Each robot has two side brushes, so 400,000 of these are needed a year. The hub holds the bristles and turns them at 167 rpm against about 3 mN·m, more when hair winds in.

- Datum: spindle axis on the floor; heights go up.
- Spindle, from above: 5.4 mm across, ends at 5.0. Two flats, 4.4 to 4.5 mm apart, run up to 9.0. A 2.2 mm tapping screw fits its end.
- Recess in the body: roof at 12, 32 mm across there and 35 mm at its mouth, at 4.5.
- Bristles: sixteen flat nylon bundles, 2.8 x 1.3 mm, each fused at its inner end to a head 2.1 mm thick and 0.6 mm long. They leave the hub at 13 mm radius and height 3.9, sloping down by 10°.
- Nothing may touch the floor except bristles.
- Users may pull at the bristles.

Sixteen bundles would take long to staple or glue, so the hub is moulded round them. The bundles lie in slots of the mould's conical parting face, and the nylon closes behind their fused heads. Each head is 0.4 mm thicker than its bundle on both faces, so a pull bears on solid plastic instead of on a bond.

The ring that holds them is 3.4 mm deep. Bundle and head take 2.4 mm of it and leave 1 mm behind. Between neighbouring bundles stand 2.3 mm of nylon at the outside.

A boss in the middle takes the spindle in a pocket with two flats, about 0.1 mm clear on each side. The flats carry the torque, and the screw only holds the hub on. Its head is sunk into the underside.

The hub is 26 mm across. Its underside is 1.3 mm above the floor, and the boss stops 0.5 mm below the recess's roof.

CAD program (build123d, mm):

```python
"""Brush hub."""

import math
from build123d import *

WALL = 1.5
DRAFT = 1.0  # degrees, on walls
RIB_DRAFT = 0.6  # degrees, on ribs, posts and bores
PLAY = 0.2  # between mouldings
CLEAR_D = 2.4
HEAD_ROOM_D = 4.9
TUFTS = 16
TUFT_W = 2.8
TUFT_T = 1.3
TUFT_Z = 3.9
TUFT_DROOP = 10
TUFT_ROOT, TUFT_HEAD, TUFT_NECK = 1.8, (2.1, 0.6), 0.3
HUB_D, HUB_Z, HUB_TOP, HUB_RING, HUB_SEAT = 26, 1.3, 9.5, 3.4, 3.5
HUB_BOSS_TOP = 11.5
RECESS_TOP = 12
TOWER_TOP = 35.5
SPINDLE_D, SPINDLE_FLATS, FLATS_TOP = 6, 4.5, 9


def lean(height, angle=RIB_DRAFT):
    """How far a drafted face moves over that height."""
    return abs(height) * math.tan(math.radians(angle))


def drafted(sketch, wide, narrow, angle=DRAFT, mode=Mode.ADD):
    """Extrudes a sketch from the height where it is widest to the height where it is narrowest."""
    solids = []
    for face in sketch.faces():
        face = face if face.normal_at().Z > 0 else -face
        solid = Solid.extrude_taper(face, (0, 0, abs(narrow - wide)), angle) if angle else Solid.extrude(face, (0, 0, abs(narrow - wide)))
        solids.append((solid if narrow > wide else solid.mirror(Plane.XY)).moved(Location((0, 0, wide))))
    if mode != Mode.PRIVATE:
        add(solids, mode=mode)
    return solids[0]


def revolved(*profile, mode=Mode.ADD):
    """Revolves a profile of (radius, height) points about z."""
    solid = Solid.revolve(Face(Wire.make_polygon([(r, 0, z) for r, z in profile])), 360, Axis.Z)
    if mode != Mode.PRIVATE:
        add(solid, mode=mode)
    return solid


def post(d, start, end, angle=0, mode=Mode.ADD):
    """A round post or hole of diameter d at its end, drafted wider toward its start."""
    return revolved((0, start), (d / 2 + lean(end - start, angle), start), (d / 2, end), (0, end), mode=mode)


def disc(d, flats=None):
    """A circle, with two flats that face y if their distance is given."""
    with BuildSketch() as outline:
        Circle(d / 2)
        if flats:
            Rectangle(d + 1, flats, mode=Mode.INTERSECT)
    return outline.sketch


def spindle_r(z):
    return SPINDLE_D / 2 - lean(TOWER_TOP - z)


def tuft_places():
    """Where each tuft leaves the hub; +x runs out along the tuft."""
    return [Rot(Z=360 * k / TUFTS) * Pos(HUB_D / 2, 0, TUFT_Z) * Rot(Y=TUFT_DROOP) for k in range(TUFTS)]


def hub_moulding():
    """The hub's shape, widest where the mould closes on the tufts."""
    r, floor, seat = HUB_D / 2, HUB_Z + 1.4, HUB_SEAT + WALL
    with BuildPart() as hub:
        revolved((0, HUB_Z), (r - 0.8, HUB_Z), (r - 0.05, HUB_Z + 0.7), (r, TUFT_Z), (r - 0.1, HUB_TOP), (r - 1.4, HUB_TOP), (r - 1.5, TUFT_Z + 2.5), (r - HUB_RING, TUFT_Z + 2.5), (r - HUB_RING - 0.1, floor), (4.3, floor), (4.1, HUB_BOSS_TOP), (0, HUB_BOSS_TOP))
        post(2 * spindle_r(FLATS_TOP) + PLAY, RECESS_TOP, FLATS_TOP - 0.2, 3, Mode.SUBTRACT)
        drafted(disc(2 * spindle_r(FLATS_TOP) + 0.15, SPINDLE_FLATS + 0.15), FLATS_TOP, seat, RIB_DRAFT, Mode.SUBTRACT)
        post(HEAD_ROOM_D, HUB_Z, HUB_SEAT, DRAFT, Mode.SUBTRACT)
        post(CLEAR_D, HUB_SEAT, seat, mode=Mode.SUBTRACT)
    return hub.part


def tuft_root():
    """The flat end of a bundle with its fused head, as it lies in the hub."""
    thick, long = TUFT_HEAD
    with BuildPart() as root:
        with BuildSketch(Plane.YZ.offset(TUFT_NECK)):
            Rectangle(TUFT_W, TUFT_T)
        extrude(amount=-TUFT_ROOT - TUFT_NECK)
        with BuildSketch(Plane.YZ.offset(-TUFT_ROOT)):
            Rectangle(TUFT_W, thick)
        extrude(amount=-long)
    return root.part


with BuildPart() as hub:
    add(hub_moulding())
    with Locations(*tuft_places()):
        add(tuft_root(), mode=Mode.SUBTRACT)

result = hub.part
```
